- Closes the back of a welding-current module on a robot tool changer. Each set has two modules, one per half, and the same part should fit both.
- Housing back: 93 x 154 mm. Datum: the middle of one long edge.
- Six M6 screws come through the housing from the front, at 9 and 85 mm from that edge, and at 0 and ±57 mm along it. They reach 8 mm past the joint in one module and 6 mm in the other.
- The screws must be reachable from the front only.
- An insulating sheet, 61.6 x 139 mm, is bonded inside, centred 47 mm from the datum edge.
- Three contact springs press on it with 172 N in all.
- The cover must be earthed through the housing. Weld spatter.
- 1,000 a year.

The screws arrive from the front, so the cover is also their nut. That sets its thickness: at 8 mm, the longer screws end flush with the back, and the shorter ones still hold over 6 mm, one thread diameter. A thinner plate with press-in nuts would add six pieces and put bumps on the back.

It is a plain 93 x 154 mm plate of 6061-T6, milled to outline, with six M6 holes tapped right through so that chips and taps run out. The 172 N from the springs is small for a plate this thick.

The hole pattern is the same on both sides of the middle, so one part fits either module. The inside is flat, which gives the insulating sheet a full bonding face. The joint face is left bare of anodising, so the cover is earthed by its own screws and seat.

The part in build123d (millimetres):

```python
"""Weld cover."""

from build123d import *

Z = Vector(0, 0, 1)
HANG = (Align.CENTER, Align.CENTER, Align.MAX)


def grid(xs, ys, zs):
    """Every combination of the given coordinates."""
    return [(x, y, z) for x in xs for y in ys for z in zs]


def both(size, middle=0):
    return middle - size, middle + size


WELD_LENGTH = 154
WELD_WIDTH = 93
WELD_COVER = 8
WELD_SCREWS = grid((9, 85), (-57, 0, 57), [0])


def at(point, out=Z):
    """The place of a screw or hole whose head looks along out."""
    return Plane(point, z_dir=out).location


def holes(d, depth, points, out=Z):
    """Holes from the given mouths; a tapped hole has its thread's major diameter."""
    with Locations(*[at(point, out) for point in points]):
        Cylinder(d / 2, depth, align=HANG, mode=Mode.SUBTRACT)


def slab(xs, ys, zs, corner=0, along=Axis.Z, mode=Mode.ADD):
    """A block or pocket between the given limits, with its corners rounded along one axis."""
    low = [min(limits) for limits in (xs, ys, zs)]
    block = Solid.make_box(*[abs(b - a) for a, b in (xs, ys, zs)], Plane(low))
    add(block.fillet(corner, block.edges().filter_by(along)) if corner else block, mode=mode)


WELD_END = WELD_LENGTH / 2

with BuildPart() as cover:
    slab((0, WELD_WIDTH), both(WELD_END), (-WELD_COVER, 0))
    holes(6, WELD_COVER, WELD_SCREWS)

result = cover.part
```
